The slurry pump of a dredging head needs a flat seat, which must also roof the suction duct below it. From the pump's axis, with x forward and y left, six M8 bolts stand at (80, 80), (14, 113), (-66, 95), (-118, 0), (-76, -95) and (48, -140), the inlet is 80 mm across, and the pump's foot is a scroll of 99 to 111 mm reach with an outlet of 53 mm radius at (90, -92). The duct's walls are 256 mm apart inside from the auger's cover, 99 mm ahead, to 70 mm ahead, then close in by 30 degrees a side to its back, 50 mm behind. Slurry at 2 bar lifts the pump with about 8 kN; 50 a year.

One plate can do both jobs if its outline is the sum of the pump's foot and the duct's top. It is cut from 12 mm S235 on the laser, welded into the head, and only then faced down to 10 mm, since the welds would warp a finished face and the pump seals on what lies flat upon it.

The thickness serves the threads. Six M8 holes are tapped straight into the plate, with 10 mm of engagement, and each bolt carries about 8/6 = 1.3 kN. Nuts underneath would sit in the slurry or out of reach.

Round five of the bolts the edge swells to a 12 mm radius; the sixth, at (80, 80), lies within the duct's roof, 19 mm from the front edge. Over the duct the plate stands 3 mm out beyond the 4 mm walls, and 2 mm where they close in, for the weld. Its front is cut straight where it meets the auger's cover, and an 80 mm hole matches the inlet.

The part in CadQuery (millimetres):

```python
"""Pump seat."""

import math
import cadquery as cq

SHROUD_R = 100
SHROUD_T = 4
DUCT_T = 4
DUCT_HALF = 128
DUCT_BACK = -240
DUCT_SHOULDER, DUCT_TAPER, DUCT_LAP = -120, 30, 3  # behind the shoulder its cheeks close in, to clear the tracks
PUMP_X = -190
SEAT_Z = 50
SEAT_T = 10
INLET = 80
VOLUTE_R = 90
VOLUTE_STEP = 2
VOLUTE_WALL = 8
OUTLET = (90, -92)
OUTLET_ROOM = 82
OUTLET_BOSS = 104
VOLUTE_EARS = [(80, 80), (14, 113), (-66, 95), (-118, 0), (-76, -95), (48, -140)]  # the last holds the outlet down
EAR_D = 24

DUCT_FRONT = -math.sqrt((SHROUD_R + SHROUD_T) ** 2 - SEAT_Z ** 2)  # where its roof meets the shroud


def duct_half(x):
    return DUCT_HALF - max(DUCT_SHOULDER - x, 0) * math.tan(math.radians(DUCT_TAPER))


def round_about(centre, r, *angles):
    return [
        (centre[0] + r * math.cos(math.radians(angle)), centre[1] + r * math.sin(math.radians(angle)))
        for angle in angles
    ]


def outlet_from(grow):
    """The angle at which the straight from the spiral's end touches the outlet."""
    x, y = VOLUTE_STEP - OUTLET[0], -VOLUTE_R - grow - 6 * VOLUTE_STEP - OUTLET[1]
    return math.degrees(math.atan2(y, x) + math.acos((OUTLET_ROOM / 2 + grow) / math.hypot(x, y)))


def volute_spiral(grow):
    """Three quarter circles that widen anticlockwise from the front, and the straight to the outlet, moved outward by grow."""
    e, r = VOLUTE_STEP, VOLUTE_R + grow
    spiral = cq.Workplane("XY").moveTo(r, e)
    for k, centre in enumerate(((-e, e), (-e, -e), (e, -e))):
        spiral = spiral.threePointArc(*round_about(centre, r + (2 * k + 1) * e, 90 * k + 45, 90 * k + 90))
    return spiral.lineTo(*round_about(OUTLET, OUTLET_ROOM / 2 + grow, outlet_from(grow))[0])


def volute_outline(grow):
    """At the foot its front is straight, to clear the shroud."""
    front, outlet = VOLUTE_R + grow, OUTLET_ROOM / 2 + grow
    end = -math.degrees(math.acos(max(front - OUTLET[0], 0) / outlet))
    return volute_spiral(grow).threePointArc(*round_about(OUTLET, outlet, -100, end)).close()


def ear_outline(at):
    """It stands out from the scroll or from the outlet, whichever is nearer."""
    x, y = min(((hub[0] - at[0], hub[1] - at[1]) for hub in ((0, 0), OUTLET)), key=lambda way: math.hypot(*way))
    return (
        cq.Workplane("XY")
        .moveTo(at[0] + x * 0.1, at[1] + y * 0.1)
        .slot2D(0.2 * math.hypot(x, y) + EAR_D, EAR_D, math.degrees(math.atan2(y, x)))
    )


def pump_foot():
    foot = volute_outline(VOLUTE_WALL + 1).extrude(SEAT_T)
    foot = foot.union(cq.Workplane("XY").moveTo(*OUTLET).circle(OUTLET_BOSS / 2 + 1).extrude(SEAT_T))
    for ear in VOLUTE_EARS:
        foot = foot.union(ear_outline(ear).extrude(SEAT_T))
    shroud = (
        cq.Workplane("XY")
        .box(-DUCT_FRONT, 2000, SEAT_T, centered=(False, True, False))
        .translate((DUCT_FRONT - PUMP_X, 0, 0))
    )
    return foot.cut(shroud)  # it ends at the shroud


back, over = DUCT_BACK - 2 * DUCT_LAP, DUCT_T + DUCT_LAP
roof = [(x - PUMP_X, duct_half(x) + over) for x in (DUCT_FRONT, DUCT_SHOULDER, back)]
seat = (  # faced on the welded head
    pump_foot()
    .union(cq.Workplane("XY").polyline(roof + [(x, -y) for x, y in roof[::-1]]).close().extrude(SEAT_T))  # roofs the duct
    .faces(">Z")
    .workplane(origin=(0, 0, 0))
    .hole(INLET)
    .pushPoints(VOLUTE_EARS)
    .hole(8)  # M8
)

result = seat
```
